Behind the patient's pelvis, this beam joins both legs of a walking exoskeleton to its back frame. Measure from its rear face, midway between two level fore-and-aft hip axes 178 mm apart. On each axis a reducer seats on the rear face (body Ø115 × 32.5, flange Ø147 × 11, twelve M5 × 25 on Ø132 through a 4 mm stop ring and the flange), followed by a stator Ø100 from 40.5 to 55.5 mm ahead and an encoder board 64 mm ahead, on four M3 on Ø112. A cap on each drive takes two M3, 62.5 mm inward of its axis and 29 mm above and below. Back rails bear on faces 116 mm either side of the middle, with M6 at (ahead, up) 55,84; 37,102; 55,102; 37,120 and Ø8 pins at 37,84; 55,120. A 4 mm back plate on the rails' rear edges leans 11.5° rearward, its front face 29 mm ahead at 76 mm up; it is 190 mm wide from 65 to 119 mm up, and 256 mm above that. Each drive passes up to 350 N·m; one-leg stance adds 1.5 kN upward, 215 mm ahead. Thirty a year, used indoors.

The two hip axes must stay parallel under load, so one piece holds both drives. It is milled from 7075-T6 plate, and both stepped seats are bored in one set-up.

The rear flange is 16 mm thick and Ø148 round each axis, which leaves room for about 11 mm of M5 thread. Ahead of it the drums shrink to Ø126: 5.5 mm of wall round the reducer and 13 mm round the stator.

A pocket 42 × 84 mm lightens the middle. It leaves an 8 mm floor and 8 mm rims above and below. That channel bends to 7 MPa (350 N·m over 51,000 mm³); the lift's twist, 1.5 kN × 215 mm, gives at most about 70 MPa of shear.

Two ears, 18 mm thick, rise to the rails. Pins locate each rail and the M6 screws clamp it; the second pin's hole has a recess for a collar, so that the pin can't walk out. Inside corners of the outline and the pocket have an 11 mm radius.

CAD program (CadQuery, mm):

```python
"""Pelvis beam. x points ahead, y to the left, z up; the origin lies midway between the hip axes, 215 ahead of the rear face."""

import math
import cadquery as cq

ABDUCTION_X, ABDUCTION_Y = -215, 89
LEAD_IN = 0.5
COLLAR_RECESS = (1.75, 1.7)
RAIL_Y = 116
PELVIS_FLANGE, PELVIS_DRUM, PELVIS_FRONT = 148, 126, -151
FLANGE_T = 16
BOARD_T = 1.6

# the hollow strain wave unit and its frameless motor
CIRCLE, BODY, DEPTH = 132, 115, 32.5
STATOR, STACK_END = 100, 55.5
RING_TOP = 15
BOARD_CIRCLE = 112
PITCH = {3: 0.5, 5: 0.8, 6: 1}


def bore(body, places, *corners):
    """A turned feature at each place; corners (r, z) run from the face to the far end on the axis."""
    tool = cq.Workplane("XZ").polyline([(0, 0), *corners]).close().revolve(360, (0, 0, 0), (0, 1, 0)).val()
    return body.cut(places.eachpoint(lambda loc: tool.moved(loc), True))


def tapped(body, places, d, length, grip):
    """Blind tapped holes, with the tap drill's hole beyond the thread; grip is what lies between head and thread."""
    r, pitch = d / 2, PITCH[d]
    core, thread = r - pitch / 2, grip - length - 1.6 * pitch
    end = thread - 1.6 * pitch
    return bore(body, places, (r, 0), (r, thread), (core, thread), (core, end), (0, end - core * math.tan(math.radians(20))))


def reamed(body, places, d, depth):
    return bore(body, places, (d / 2 + LEAD_IN, 0), (d / 2, -LEAD_IN), (d / 2, -depth), (0, -depth))


def slab(start, end, d):
    """The left half of the web with a disc round the hip axis."""
    return (
        cq.Workplane("YZ", origin=(start, 0, 0))
        .moveTo(ABDUCTION_Y / 2, 0)
        .rect(ABDUCTION_Y, 100)
        .extrude(end - start)
        .moveTo(ABDUCTION_Y, 0)
        .circle(d / 2)
        .extrude(end - start)
    )


# The left half; inside corners are rounded for the cutter
step = ABDUCTION_X + FLANGE_T
inside = cq.selectors.BoxSelector((-300, 1, -70), (0, 120, 70))
ear = (
    cq.Workplane("YZ", origin=(step, 0, 0))
    .moveTo(RAIL_Y - 9, (40 + 129) / 2)
    .rect(18, 129 - 40)
    .extrude(PELVIS_FRONT - step)
    .edges("|X")
    .fillet(3)
)
flange = slab(ABDUCTION_X, step, PELVIS_FLANGE).edges("|X").edges(inside).fillet(11)
drum = slab(step, PELVIS_FRONT, PELVIS_DRUM).union(ear).edges("|X").edges(inside).fillet(11)
part = flange.union(drum)

part = part.cut(cq.Workplane("YZ", origin=(step, 0, 0)).moveTo(0, 103).rect(260, 54).extrude(-188 - step))
part = part.cut(
    cq.Workplane("YZ", origin=(ABDUCTION_X + 8, 0, 0))
    .rect(42, 84)
    .extrude(PELVIS_FRONT - ABDUCTION_X - 8)
    .edges("|X")
    .fillet(11)
)

# Bores for reducer and stator, with the threads of flange and encoder board
housing = cq.Plane(origin=(ABDUCTION_X, ABDUCTION_Y, 0), xDir=(0, 0, 1), normal=(-1, 0, 0))
front = cq.Workplane("YZ", origin=(PELVIS_FRONT, ABDUCTION_Y, 0))
seat, stator, tail = -DEPTH - 0.5, STATOR / 2, ABDUCTION_X - PELVIS_FRONT
part = bore(
    part,
    cq.Workplane(housing),
    (BODY / 2 + LEAD_IN, 0),
    (BODY / 2, -LEAD_IN),
    (BODY / 2, seat),
    (stator + LEAD_IN, seat),
    (stator, seat - LEAD_IN),
    (stator, -STACK_END),
    (stator - 1, -STACK_END),
    (stator - 1, tail),
    (0, tail),
)
part = tapped(part, cq.Workplane(housing).polarArray(CIRCLE / 2, 15, 360, 12), 5, 25, RING_TOP)
part = tapped(part, front.polarArray(BOARD_CIRCLE / 2, 45, 360, 4), 3, 6, BOARD_T)

# Rail screws and dowels, as (z, x)
rail = cq.Workplane("ZX", origin=(0, RAIL_Y, 0))
part = tapped(part, rail.pushPoints([(84, -160), (102, -178), (102, -160), (120, -178)]), 6, 16, 5.5)
part = reamed(part, rail.pushPoints([(84, -178)]), 8, 12)

# The diamond pin's collar is shut in its recess by the piece that it locates
wider, deep = COLLAR_RECESS
part = bore(part, rail.pushPoints([(120, -160)]), (4 + wider, 0), (4 + wider, -deep), (0, -deep))
recess = cq.Workplane("ZX", origin=(0, RAIL_Y - deep, 0))
part = reamed(part, recess.pushPoints([(120, -160)]), 8, 12 - deep)

# Cap screws
part = tapped(part, front.polarArray(69, 155, 50, 2), 3, 8, 2.5)

result = part.mirror("XZ", union=True)
```
